Behind a wafer sorter's door, the tabs of mains inlet and isolator stay live at 110 V even when the isolator is off. With the door away, no finger may reach them. The datum is the isolator's axis on the front face of the electrics plate; x runs right, y up.
- The inlet is 27 wide, at x -55. Tabs stand 47 out from the plate, and their leads bow out to 75.
- Earth studs at x -50 and -10, y ±54, are to be covered too.
- Slotted wiring ducts run across below y -90 and above y 90. They are 61.5 high with their lids, and the leads come out of their sides.
- Another duct ends at x -90, and a switchgear rail begins at x 50.
- The plate is bare galvanised steel, earthed, with M4 threads at x -83 and 42, y ±50.
- Removable for service. 20 a year.

The ducts already close two sides of the space, so the cover only has to bridge from one to the other. It is a box of 1.5 mm galvanised sheet, laser-cut and bent in one piece. Bare zinc on the bare plate earths it through its four M4 screws; a painted cover might not be.

The two side walls go down to the plate and turn out into feet for the screws. Over the feet it is 137 wide, in the 140 between the upright duct and the switchgear rail.

The end walls stop 63 above the plate, 1.5 over the duct lids. Below them the leads pass straight from the ducts' slots into the cover, without a cut-out or a grommet. The gap to the ducts is about 2 mm at the ends and 5 at the side walls' edges, too narrow for a finger.

Its height of 95 leaves 18 mm over the leads where they bow out.

Whoever has switched the isolator off may take the tabs under the cover for dead. So its front bears a self-adhesive polyester label, 80 x 50, with the shock-hazard sign and the words: "Live with the isolator off. Pull the mains plug before removing this cover." It goes on the degreased zinc before the cover is fitted, and lies on the flat between the bends, which is 100 wide.

CAD program (CadQuery, mm):

```python
"""Mains cover. From duct to duct over inlet and isolator, whose tabs stay live with the door off.
z = 0 is the plate's front face; the isolator's axis, the brief's datum, lies at x = -290, y = 602."""

import cadquery as cq

CLEAR = {2: 2.4, 2.5: 2.9, 3: 3.4, 4: 4.5, 5: 5.5, 6: 6.6, 8: 9, 12: 12.5}
SHEET = 1.5


def grid(us, vs):
    return [(u, v) for u in us for v in vs]


def both(size, about=0):
    return about - size, about + size


DUCT_ZS = (272, 492, 712)
DUCT_H = 60
POWER_Z = (DUCT_ZS[1] + DUCT_ZS[2]) / 2
MAINS_COVER_XS, MAINS_COVER_HALF, MAINS_COVER_H, MAINS_COVER_FOOT = (-363, -258), 88, 95, 16
MAINS_COVER_SCREWS = grid((MAINS_COVER_XS[0] - 10, MAINS_COVER_XS[1] + 10), both(50, POWER_Z))

t, (left, right), foot = SHEET, MAINS_COVER_XS, MAINS_COVER_FOOT
top, (low, high) = MAINS_COVER_H, both(MAINS_COVER_HALF, POWER_Z)
bottom = DUCT_H + 3

# Top, sides and feet, bent to an inner radius of one thickness
bends = cq.selectors.BoxSelector((left - t, low, -t), (right + t, high, top + t))
hat = (
    cq.Workplane("XZ")
    .workplane(offset=-(high - 2 * t))
    .polyline([
        (left - foot, 0), (left - foot, t), (left - t / 2, t), (left - t / 2, top),
        (right + t / 2, top), (right + t / 2, t), (right + foot, t), (right + foot, 0),
        (right - t / 2, 0), (right - t / 2, top - t), (left + t / 2, top - t), (left + t / 2, 0),
    ])
    .close()
    .extrude(high - low - 4 * t)
    .edges("|Y").edges(bends).edges("not (>Z or <Z)").fillet(t)
    .edges("|Y").edges(bends).edges(">Z or <Z").fillet(2 * t)
)

# End flaps, down to just above the ducts
flaps = (
    cq.Workplane("YZ")
    .workplane(offset=left + 2 * t)
    .polyline([
        (low - t / 2, bottom), (low - t / 2, top), (high + t / 2, top), (high + t / 2, bottom),
        (high - t / 2, bottom), (high - t / 2, top - t), (low + t / 2, top - t), (low + t / 2, bottom),
    ])
    .close()
    .extrude(right - left - 4 * t)
    .edges("|X").edges(">>Z[-2]").fillet(t)
    .edges("|X").edges(">Z").fillet(2 * t)
)

screws = cq.Workplane("XY").pushPoints(MAINS_COVER_SCREWS).circle(CLEAR[4] / 2).extrude(t)

# The front bears a shock-hazard label, 80 x 50, stuck on before the cover is fitted
result = hat.union(flaps).cut(screws)
```
